A wrist exerciser in a box 250 mm long and 128 mm wide needs a loose stand that tilts it 17 degrees, front end up, on a table, and carries 250 N through the box's two long lower edges. Measured from the box's rear lower edge, the wrist axis is 303 mm ahead and 90 mm up, and a hand plate reaching 181 mm from it swings until it points square to the box's floor, without touching the table. Below that axis the drive's 20 mm rod and the two lugs at its end swing through the box's open front, and a finger needs 25 mm between them and the stand. Four 15 mm rubber feet hang from 3 to 13 mm below the box on 8 mm spacers, 14 mm from each end and 45 mm either side of the middle; the stand must clear them, keep the box from sliding or lifting at the rear, and come off without tools. It is used indoors, and 600 are needed a year.

One strip of 2.66 mm aluminium, laser-cut and bent three times, makes rear leg, deck, front leg and foot, so nothing is welded. The rear leg is 11.5 mm high, which leaves the rear rubber feet about 1 mm above the table. With the 92 mm front leg the wrist axis stands 186 mm up, and the hand plate's tip clears the table by 19 mm.

The rear feet drop through 16.5 mm holes and slide 14 mm downhill into 8.6 mm slots, where the rubber is caught under the deck. The front feet hang in the last of three windows 106 mm wide. The first two are 64 mm long, and the last runs on into the front leg.

The windows leave 14 mm strips under the box's edges. The box ends 26 mm short of the front leg, so half the load bends two strips: 125 N x 26 mm / 33 mm3 = 98 N/mm2, below yield. The same strips make the front bend. Should the foot bear only on its rear edge, 37 mm behind the bend, they take 125 N x 37 mm / 33 mm3 = 140 N/mm2 there, still below the 160 at which 5052-H32 sheet yields. The foot turns back under the deck, so it does nothing against tipping forward.

The last window runs on at its full width through the bend and 15 mm down the front leg, which leaves 27 mm for a finger. A strip of deck across its front would trap one: the rod comes down to 14 mm above that place and the lugs pass it at 15 mm, where 25 mm is needed.

CAD program (build123d, mm):

```python
"""Stand, drawn with its deck level. The origin is the middle of the deck's rear upper edge, 1 mm ahead of the box's rear lower edge."""

import math
from build123d import *

SHEET_T = 2.66
BOX_L = 250
BASE_SCREW_X = 14
FOOT_Y = 45  # the rubber feet, either side of the middle
SPACER_D = 8
TILT = 17
STAND_L, STAND_W, STAND_LEG, STAND_LEAN, STAND_FOOT = 275, 134, 92, 2, 34
STAND_X = 1  # its rear edge, ahead of the box's
STAND_EAR_L, STAND_EAR_W = 10, 6
WINDOW_X, WINDOW_PITCH, WINDOW_L, WINDOW_W, WINDOW_R = 75, 78, 64, 106, 14
NOSE_WINDOW, NOSE_WINDOW_R = 15, 6  # the last window runs on so far down the front leg, a finger's 25 mm from rod and lugs
KEYHOLE_D, KEYHOLE_W, KEYHOLE_RUN = 16.5, 8.6, 14  # the rear feet drop through and slide downhill under the deck


def sin(degrees):
    return math.sin(math.radians(degrees))


def cos(degrees):
    return math.cos(math.radians(degrees))


def tan(degrees):
    return math.tan(math.radians(degrees))


def setback(angle, t):
    """From the sharp outer corner of a bend to where its radius begins."""
    return 2 * t * tan(angle / 2)


class Fold:
    """The middle line of a bent sheet. A step is a straight length, or (angle to the left, inside radius)."""

    def __init__(self, start, heading, t, steps):
        self.t, self.steps = t, steps
        self.stations = [(Vector(*start), heading)]
        for step in steps:
            self.stations.append(self.advance(*self.stations[-1], step))

    def advance(self, at, heading, step, share=1):
        if not isinstance(step, tuple):
            return at + Vector(cos(heading), sin(heading)) * step * share, heading
        angle, radius = step[0] * share, step[1] + self.t / 2
        chord, way = 2 * radius * sin(abs(angle) / 2), heading + angle / 2
        return at + Vector(cos(way), sin(way)) * chord, heading + angle

    def edges(self, left):
        """The line that runs so far to the left of the middle."""
        def beside(at, heading):
            return at + Vector(-sin(heading), cos(heading)) * left

        with BuildLine() as line:
            for station, step in zip(self.stations, self.steps):
                a, b, c = (beside(*self.advance(*station, step, share)) for share in (0, 0.5, 1))
                if isinstance(step, tuple):
                    ThreePointArc(a, b, c)
                else:
                    Line(a, c)
        return line.wire()

    def section(self, skin=0):
        """The sheet, seen along its bends, or only a skin of its left face."""
        sides = self.t / 2, self.t / 2 - (skin or self.t)
        left, right = (self.edges(side) for side in sides)
        with BuildSketch() as section:
            with BuildLine():
                add([left, right])
                for at, heading in (self.stations[0], self.stations[-1]):
                    Line(*[at + Vector(-sin(heading), cos(heading)) * side for side in sides])
            make_face()
        return section.sketch


REAR_BEND, NOSE_BEND, FOOT_BEND = 90 - TILT, 90 + TILT + STAND_LEAN, 90 - STAND_LEAN
STAND_REAR = STAND_LEG * cos(STAND_LEAN) - STAND_L * sin(TILT)
STAND = Fold((SHEET_T / 2 * cos(TILT) - STAND_REAR * sin(TILT), -SHEET_T / 2 * sin(TILT) - STAND_REAR * cos(TILT)), REAR_BEND, SHEET_T, [
    STAND_REAR - setback(REAR_BEND, SHEET_T), (-REAR_BEND, SHEET_T),
    STAND_L - setback(REAR_BEND, SHEET_T) - setback(NOSE_BEND, SHEET_T), (-NOSE_BEND, SHEET_T),
    STAND_LEG - setback(NOSE_BEND, SHEET_T) - setback(FOOT_BEND, SHEET_T), (-FOOT_BEND, SHEET_T),
    STAND_FOOT - setback(FOOT_BEND, SHEET_T)])
SIDES = (-1, 1)  # near, far
FEET = [(x, s * FOOT_Y) for x in (BASE_SCREW_X, BOX_L - BASE_SCREW_X) for s in SIDES]

toe, heading = STAND.stations[-1]
ears = Fold(toe, heading + 180, SHEET_T, [STAND_EAR_L])
with BuildPart() as stand:
    extrude(Plane.XZ * STAND.section(), amount=STAND_W / 2, both=True)
    extrude(Plane.XZ * ears.section(), amount=STAND_W / 2 + STAND_EAR_W, both=True)
    with BuildSketch() as openings:
        with Locations((WINDOW_X + 2 * WINDOW_PITCH, 0)):  # the last window, in which the front feet hang; its front end is opened below
            Rectangle(WINDOW_L, WINDOW_W)
        fillet(openings.vertices().group_by(Axis.X)[0], WINDOW_R)
        with Locations(*[(WINDOW_X + k * WINDOW_PITCH, 0) for k in range(2)]):
            RectangleRounded(WINDOW_L, WINDOW_W, WINDOW_R)
        for x, y in FEET[:2]:
            end = x - STAND_X + (KEYHOLE_W - SPACER_D) / 2  # the spacer bears on the slot's downhill end
            with Locations((end + KEYHOLE_RUN / 2, y)):
                SlotCenterToCenter(KEYHOLE_RUN, KEYHOLE_W)
            with Locations((x - STAND_X + KEYHOLE_RUN, y)):
                Circle(KEYHOLE_D / 2)
    extrude(amount=-SHEET_T, mode=Mode.SUBTRACT)
    # The last window runs on through the bend. This sketch lies on the front leg's outer face, with x down the leg.
    with BuildSketch(Plane(origin=(STAND_L, 0, 0), x_dir=(cos(NOSE_BEND), 0, -sin(NOSE_BEND)), z_dir=(sin(NOSE_BEND), 0, cos(NOSE_BEND)))):
        RectangleRounded(2 * NOSE_WINDOW, WINDOW_W, NOSE_WINDOW_R)
    extrude(amount=WINDOW_R, both=True, mode=Mode.SUBTRACT)

result = stand.part
```
